Two locks keep a forklift's mast and forks in place. In each, a solenoid's plunger shuts a pilot hole in a poppet and lifts off when current flows. 6,000 a year. Heights in mm are from the housing face, positive toward the coil.

- Pilot hole: 0.7 mm, at -20.65, under 200 bar. A 90 degree funnel leads to it from the floor, at -19, of a 6.5 mm pocket.
- Guide: a tube of 12 mm bore; nothing narrower between it and the face.
- Pole: from 68 up, with a 60 degree conical mouth 11 mm wide.
- Return spring: 4.5 mm outside, 2.5 N when it stands at 62.5. A 3 mm pin inside it ends at 64.8 and stops the plunger after 2.3 mm.
- Estimated pull, still to be tested: 23 N, or 13 N hot at 40 V.
- Oil fills the tube and must get past the moving plunger, at 0 to 80 °C.

The hole's 0.385 mm² at 20 MPa holds the needle with 7.7 N, and the spring adds 2.5 N. Against 13 N when hot, little is left, so the shape has to serve the magnet.

The upper end is a 60 degree cone that fits the pole's mouth. An axial gap of 2.6 mm is then only 2.6 × sin 30° = 1.3 mm from iron to iron. The body is 11.8 mm thick, which leaves 0.1 mm to the tube all round. A flat takes 0.9 mm off one side and lets about 4 mm² of oil past.

Needle and plunger are one piece. The 6 mm stem runs in the poppet's pocket, and its 60 degree point touches only the edge of the hole under the wider funnel.

A 5 mm hole in the upper end takes spring and stop pin, with its floor at 62.5 mm.

I turn it from 11SMnPb30, a low-carbon steel that carries the magnetic field well. Only the needle's tip is case hardened and ground, so the body stays magnetically soft.

The part in build123d (millimetres):

```python
"""Plunger."""

from math import radians, tan
from build123d import *

BLOCK_H = 32
POCKET = 19
PILOT_HOLE = 0.7
STEM_D = 6
FUNNEL_D = 4
POLE_Z = 36
AIR_GAP = 2.6
POLE_MOUTH = 11
POLE_SLOPE = tan(radians(30))
SPRING_HOLE = 5
SPRING_FLOOR = 62.5
PLUNGER_D, PLUNGER_FLAT, PLUNGER_TIP = 11.8, 5, 6
PLUNGER_L = BLOCK_H + POLE_Z + (POLE_MOUTH - PLUNGER_TIP) / 2 / POLE_SLOPE - AIR_GAP
NEEDLE_L = POCKET + (FUNNEL_D - PILOT_HOLE) / 2
WAYS = {"+X": (1, 0, 0), "-X": (-1, 0, 0), "+Y": (0, 1, 0), "-Y": (0, -1, 0), "+Z": (0, 0, 1), "-Z": (0, 0, -1)}
POINT, LEAD = tan(radians(20)), tan(radians(60))  # depth for each mm of radius: a 140 degree drill, a 60 degree cone
PLUNGER_BORE = [("flat", SPRING_HOLE, PLUNGER_L - SPRING_FLOOR)]
PLUNGER_OUT = [*[(r, (r - PILOT_HOLE / 2) * LEAD - NEEDLE_L) for r in (0.15, STEM_D / 2)], (STEM_D / 2, 0), (PLUNGER_D / 2, 0),
               (PLUNGER_D / 2, PLUNGER_L - (PLUNGER_D - PLUNGER_TIP) / 2 / POLE_SLOPE), (PLUNGER_TIP / 2, PLUNGER_L)]


def turned(outline, grooves=()):
    """A solid of revolution about Z, closed to the axis at both ends of its outline."""
    with BuildPart() as piece:
        with BuildSketch(Plane.XZ):
            Polygon(*dict.fromkeys([(0, outline[0][1]), *outline, (0, outline[-1][1])]), align=None)
            for start, end, root in grooves:
                with Locations((root / 2, start)):
                    Rectangle(root, end - start, align=Align.MIN, mode=Mode.SUBTRACT)
        revolve(axis=Axis.Z)
    return piece.part


def on(face, at, out=0):
    """A place on a face, with z pointing out of it and, on upright faces, y up."""
    across = {"+X": "+Y", "-X": "-Y", "+Y": "-X"}.get(face, "+X")
    return Plane(at, WAYS[across], WAYS[face]).offset(out).location


def hole(steps):
    outline, depth = [], 0
    for (how, d, end, *more), (_, below, *_) in zip(steps, [*steps[1:], ("", 0)]):
        outline += [(d / 2, -depth), (d / 2, -end)]
        depth = end + (d - below) / 2 * (1 / tan(radians(more[0] / 2)) if how == "lead" else POINT * (how == "drill"))
    return turned([*outline, (0, -depth)][::-1])


def drill(holes):
    """Cuts stepped holes into the piece that is being built."""
    add([on(face, at) * hole(steps) for face, at, steps in holes], mode=Mode.SUBTRACT)


def bored(outline, steps, holes=(), face="+Z"):
    """A turned piece with a stepped hole on its axis."""
    with BuildPart() as piece:
        add(turned(outline))
        drill([(face, (0, 0, outline[-(face == "+Z")][1]), steps), *holes])
    return piece.part


with BuildPart() as plunger:
    add(bored(PLUNGER_OUT, PLUNGER_BORE))
    split(bisect_by=Plane.YZ.offset(PLUNGER_FLAT), keep=Keep.BOTTOM)  # lets oil pass from end to end

result = plunger.part
```
